Near each end of a toy truck's chassis, a plate must hold the two side rails upright and at the right distance, and support the deck between them if a hand puts 50 N there. The rails are 3 mm thick with their middles 71 mm apart; each has an upright slot of 10.25 × 3.25 mm centred 14 mm below the deck's underside, and the deck rests on the rails' top edges. At their ends the rails reach 28 mm below the deck and this plate should not hang lower; a child fits it without glue or tools, rubber bands 1.3 mm wide can be stretched along the rails' outer faces, and 4,000 are used each year in dry classrooms.

The plate is a spacer first and a beam second. It is laser cut from 3 mm MDF, which fits the rails' slots with 0.25 mm to spare.

Its body is 68 mm long, exactly the gap between the rails' inner faces, so its shoulders set the width of the chassis. It is 28 mm high, as deep as the rails allow, and its top edge lies level with theirs under the deck. With 50 N at mid-span the stress is 50 × 68/4 / (3 × 28²/6) = 2.2 MPa, so the depth serves mainly to keep the rails square.

A hook 10 mm wide at each end passes through the rail and stands 3 mm proud. Notches 2 mm deep, just outside the rail, take a band that runs to the other cross plate's hook. Its pull runs along the rail, so it does not press the rail against the shoulders, but it lies in the rail's way and stops it from sliding off the hooks. The body's corners are rounded to 4 mm.

The model, in FreeCAD:

```python
"""Cross member, drawn flat: x runs across the truck from its middle, y up from the ground; the deck's underside is at y = 46."""

import FreeCAD as App
import Part
from FreeCAD import Vector

SIDES = (-1, 1)
T = 3
TAB = 10
HOOK_OUT, HOOK_NOTCH, HOOK_R = 3, 2, 1
BAND_W = 1.3
RAIL_Y = 35.5
RAIL_Z = 18
CROSS_HOOK_Z = 32
CROSS_R = 4
DECK_Z = 46


def panel(u0, u1, v0, v1, radius):
    plate = Part.makeBox(u1 - u0, v1 - v0, T, Vector(u0, v0, 0))
    corners = [e for e in plate.Edges if e.BoundBox.ZLength > T / 2]
    return plate.makeFillet(radius, corners)


def add_hooks(shape, roots, angle, length=TAB, notch=HOOK_NOTCH, notched=SIDES):
    """Tabs that pass through a panel and take a rubber band in notches behind their heads; angle 0 points to +y."""
    half = length / 2
    hook = Part.makeBox(length, T + HOOK_OUT, T, Vector(-half, 0, 0))
    corners = [e for e in hook.Edges if e.BoundBox.ZLength > T / 2 and e.CenterOfMass.y > T]
    hook = hook.makeFillet(HOOK_R, corners)
    for side in notched:
        hook = hook.cut(Part.makeBox(2 * notch, BAND_W, T, Vector(side * half - notch, T, 0)))
    hook = hook.rotated(Vector(0, 0, 0), Vector(0, 0, 1), angle)
    return shape.multiFuse([hook.translated(Vector(x, y, 0)) for x, y in roots]).removeSplitter()


half = RAIL_Y - T / 2
member = panel(-half, half, RAIL_Z, DECK_Z, CROSS_R)
for side in SIDES:
    member = add_hooks(member, [(side * half, CROSS_HOOK_Z)], -90 * side)

result = member
Part.show(result)
```
